A feeder's track is longer than the 6 m tube we can buy, so its upper beam needs a second length. The main beam is a 140 × 80 × 4 mm tube standing on its narrow side. Yours carries on from its end, and an end plate closes it 1,130 mm from that joint.

Measure from the joint and the front face's centre line. A steel flat is welded on the front, then tapped and reamed. Taps, reamers and screw ends come through its back:
- rail, on the centre line: 55, 305, 555, 805, 1,055 mm
- rack, 57 mm up: 29.1 mm, then six more at 125.66 mm pitch, and a dowel at 720.3 mm

Below the flat, 40 mm under the centre line, a switch dog is held by M5 screws at 980 and 1,040 mm.

The last leg holds the beam at the joint. A 250 kg carriage runs out until its middle is 580 mm past it. We build 60 a year.

It is butt-welded to the main beam, which settles the section: the same 140 × 80 × 4 mm tube in S235, sawn square to 1,130 mm. It is strong enough as a cantilever. 2,450 N × 0.58 m is 1,420 N m, and on a section modulus of about 60,000 mm³ that is 24 MPa.

The work is in the front wall. Thirteen 10 mm holes lie behind the rail screws, rack screws and dowel, so that taps and reamers run out into the tube and the M6 screw ends have room. They go through the front wall only.

These holes must be drilled in a jig before welding, because the flat then covers them. The two M5 threads for the dog are tapped straight into the 4 mm wall, which is enough for a small part that carries no load.

CAD program (FreeCAD, mm):

```python
"""Upper beam extension."""

import math

import FreeCAD as App
import Part
from FreeCAD import Vector


def both(*values):
    """Each value on both sides of the middle."""
    return sorted(side * value for value in values for side in (-1, 1))


def grid(us, vs):
    return [(u, v) for u in us for v in vs]


def row(count, pitch, middle=0):
    return [middle + (k - (count - 1) / 2) * pitch for k in range(count)]


def around(centres, pattern):
    return [(x + u, y + v) for x, y in centres for u, v in pattern]


def rounded_bar(w, h, radius, start, end):
    bar = Part.makeBox(end - start, w, h, Vector(start, -w / 2, -h / 2))
    return bar.makeFillet(radius, [e for e in bar.Edges if e.BoundBox.XLength > 1])


def tube(w, h, wall, start, end):
    """A cold-formed hollow section to EN 10219; its corners have a radius of twice the wall."""
    outside = rounded_bar(w, h, 2 * wall, start, end)
    inside = rounded_bar(w - 2 * wall, h - 2 * wall, wall, start, end)
    return outside.cut(inside)


MODULE = 2
TRACK_L = 6600
UPPER_W, UPPER_H, UPPER_WALL = 80, 140, 4
UPPER_Z = 600
TUBE_JOINT = 2170  # from the middle of the track
RAIL_HOLES, RUN_OUT_D = row(27, 250, -25), 10  # from the middle of the track; the rails are drilled to order
RACK_TEETH = 160
RACK_Z = 648
RACK_HOLE_Z = 9
RACK_L = RACK_TEETH * math.pi * MODULE
RACK_X = row(6, RACK_L)
RACK_SCREWS, RACK_PINS = (around(grid(RACK_X, [RACK_HOLE_Z]), grid(places, [0])) for places in (row(8, RACK_L / 8), both(RACK_L * 3 / 8)))
DOG_X = TRACK_L / 2 - 120
DOG_Z = 560
DOG_PITCH = 60
DOG_HOLES, DOG_STEPS = row(2, DOG_PITCH), 43  # the left dog moves along a row of holes, to stop the jaws short of the die

UPPER_RAIL_HOLES = grid(RAIL_HOLES, [0])
UPPER_RACK_HOLES, UPPER_RACK_DOWELS = (around([(0, RACK_Z - UPPER_Z)], spots) for spots in (RACK_SCREWS, RACK_PINS))
DOG_SCREWS = grid([*(DOG_HOLES[0] - DOG_X + k * DOG_PITCH for k in range(DOG_STEPS + 2)), *(DOG_X + x for x in DOG_HOLES)], [DOG_Z - UPPER_Z])
TUBE_SPANS = [(-TRACK_L / 2, TUBE_JOINT), (TUBE_JOINT, TRACK_L / 2)]


def between(spots, start, end):
    return [(x, z) for x, z in spots if start < x < end]


def upper_tube(start, end):
    """Its origin is the middle of the track; the holes behind the seat let its taps and reamers run out."""
    face, run_outs = -UPPER_W / 2, between(UPPER_RAIL_HOLES + UPPER_RACK_HOLES + UPPER_RACK_DOWELS, start, end)
    holes = [Part.makeCylinder(RUN_OUT_D / 2, UPPER_WALL + 1, Vector(x, face, z), Vector(0, 1, 0)) for x, z in run_outs]
    holes += [Part.makeCylinder(5 / 2, UPPER_WALL + 1, Vector(x, face, z), Vector(0, 1, 0)) for x, z in between(DOG_SCREWS, start, end)]
    return tube(UPPER_W, UPPER_H, UPPER_WALL, start, end).cut(holes)


result = upper_tube(*TUBE_SPANS[1])
Part.show(result)
```
